Please design the barrel of a magnetically coupled air cylinder. A piston runs inside it, a slider outside, and ring magnets pull the one along with the other through the wall.

- Bore 16. The magnets are 15.4 across inside and have an 18.9 hole outside; the slider's bushes are bored 18.15. Every tenth of wall costs pull.
- The faces of the two end caps are 213 apart; leave 0.2 to each. Measured from its face into the barrel, each cap has a cone growing from 15.4 at 0.2 to 17.05 at 1.4, a knurled collar of 17.05 up to 3.5, a cone down to 15.92 at 4.87, and then a plain spigot with an O-ring at 5.5 to 6.8.
- The piston's seals, 16.7 over their relaxed lips, go in from the end.

Proof pressure is 1.2 MPa, which pushes each cap out with 241 N. The caps never come off again. Range -20 to 70 C, 3,000 a year.

The wall must be thin, non-magnetic and smooth on both sides. I take stainless 304 tube, 18 × 16, cold-drawn and then bright-annealed, whose bore comes finished, then saw it to 212.6 and polish it. Left as drawn, 304 is slightly magnetic. At proof pressure the 1 mm wall sees 1.2 × 16 / 2 = 9.6 MPa, and it leaves the outer magnets 0.45 mm of air.

Each end is bored to a smooth 17 mm socket. The seals' 16.7 lips pass it untouched, and a 20 degree cone leads them down into the 16 bore. A thread there would cut them. The same cone stops the cap's collar.

Since the caps stay on for good, the last 1.2 mm of the tube is rolled inward by 0.8 a side, from 17 to 15.4 inside, behind the collar. Only 0.5 mm of wall is left there, which rolls easily. The O-ring seals further in, in the plain bore, so the socket carries no pressure.

The model, in CadQuery:

```python
"""Tube, with its rims rolled. z = 0 is at mid-length, 106.5 from each cap's face."""

from math import radians, tan
import cadquery as cq

BORE = 16
STROKE = 150
END_GAP = 3  # slider to cap at either end of the stroke
BODY_L = 57
TUBE_OD = 18
CAP_SPAN = STROKE + BODY_L + 2 * END_GAP
SEAM = 0.2  # between the tube's rim and the cap's face
TUBE_L = CAP_SPAN - 2 * SEAM
RIM_L, RIM_DEPTH = 1.2, 0.8
SOCKET_D, SOCKET_Z, LEAD_ANGLE = 17, -3.5, 20  # z from the cap's face
LEAD_L = (SOCKET_D - BORE) / 2 / tan(radians(LEAD_ANGLE))
RIM_ROOT_D = SOCKET_D - 2 * RIM_DEPTH

end, socket = TUBE_L / 2, CAP_SPAN / 2 + SOCKET_Z

# (radius, z) of the upper half, from the outside over the rim to the bore
upper = [
    (TUBE_OD / 2, end - RIM_L),
    (TUBE_OD / 2 - RIM_DEPTH, end),
    (RIM_ROOT_D / 2, end),
    (SOCKET_D / 2, end - RIM_L),
    (SOCKET_D / 2, socket),
    (BORE / 2, socket - LEAD_L),
]
lower = [(r, -z) for r, z in reversed(upper)]

result = (
    cq.Workplane("XZ")
    .polyline(upper + lower)
    .close()
    .revolve(360, (0, 0, 0), (0, 1, 0))
)
```
